- Window of the signal lamp at the end of a drone's arm; it also carries the lamp's board.
- It fills an opening in a 2.5 mm plastic wall made of two shells that meet 3.5 mm below the opening's middle. The opening is 25 mm high with 4 mm corners. It is 53.5 mm wide at the joint and narrows to about 52.2 mm at the corners.
- It drops into the lower shell before the upper one closes, and must not fall outward.
- Board: 46 × 22 × 1.6 mm, LEDs in front, two 2.4 mm holes 38 mm apart on its centre line.
- The light should spread, and single LEDs should not show as points.
- Vibration, rain, mist from the drone's crop spray, grit in the rotor wash, sunlight.
- Yearly need: 4,000.

Grit and knocks rule out a brittle window, so the lens is moulded in polycarbonate. The grade is UV-stabilised, since plain polycarbonate yellows in the sun, and milky, so that single LEDs blur. Solvents in crop spray can craze polycarbonate under stress: lenses with their screws driven in must first be soaked in the mixes to be sprayed.

Its body is 52 × 24.7 mm with 4 mm corners; glue takes up the play at the sides. In height the body has 0.3 mm of play, since one drawn at the opening's full 25 mm and moulded a tenth too tall would hold the two shells apart. Behind the wall a 1.5 mm flange, 29 mm high, reaches about 2 mm past the opening above and below. The lens therefore can't fall outward, even if the glue lets go. The flange is only 48 mm wide, because the overlap above and below is enough.

A pocket in the back leaves 2.2 mm of plastic in front, close to the thickness of the wall round it. Five low, rounded ribs, 4.4 mm apart, stand 0.7 mm out of the face and spread the light up and down.

Two posts, 38 mm apart, hold the board about 10 mm behind the wall. Their 1.85 mm holes take 2.2 mm tapping screws, so lens and lamp go in as one unit.

The model, in CadQuery:

```python
"""Lens."""

import math
import cadquery as cq

WALL = 2.5  # moulded shells
LENS_W = 52
LENS_H = 25  # height of the opening
LENS_GAP = 0.3  # the body is so much lower, and lets the two shells close
LENS_RIBS = 5
LENS_POST = 9.5
LENS_POST_Y = 19


def slope(height, angle):
    return height * math.tan(math.radians(angle))


def pin(x, y, z, d, height, draft=1.0):
    """A drafted boss or core, d across at z and wider at z + height."""
    return cq.Workplane(
        obj=cq.Solid.makeCone(d / 2, d / 2 + slope(height, draft), height, cq.Vector(x, y, z))
    )


def rounded(width, height, radius):
    return cq.Sketch().rect(width, height).vertices().fillet(radius)


def make_lens():
    """Ribbed lamp lens; z points out of the pod, from the back of the shell's wall."""
    face, flange = WALL + 0.7, 1.5
    body = cq.Workplane("XY").placeSketch(rounded(LENS_W, LENS_H - LENS_GAP, 4)).extrude(face)
    rim = cq.Workplane("XY").placeSketch(rounded(LENS_W - 4, LENS_H + 4, 3)).extrude(-flange)
    cavity = (
        cq.Workplane("XY", origin=(0, 0, -flange))
        .placeSketch(rounded(LENS_W - 7, LENS_H - 4, 3))
        .extrude(flange + 1, taper=5)
    )
    part = body.union(rim).cut(cavity)

    half = math.sqrt(2.9**2 - 2.2**2)
    rib = (
        cq.Workplane("YZ")
        .moveTo(-half, face)
        .threePointArc((0, face - 2.2 + 2.9), (half, face))
        .close()
        .extrude(LENS_W / 2 - 3, both=True)
    )
    for i in range(LENS_RIBS):
        part = part.union(rib.translate((0, (i - (LENS_RIBS - 1) / 2) * 4.4, 0)))

    for x in (-LENS_POST_Y, LENS_POST_Y):  # carry the lamp board
        part = part.union(pin(x, 0, -LENS_POST, 4.4, LENS_POST + 1))
        part = part.cut(pin(x, 0, -LENS_POST, 1.85, LENS_POST, -0.5))
    return part


result = make_lens()
```
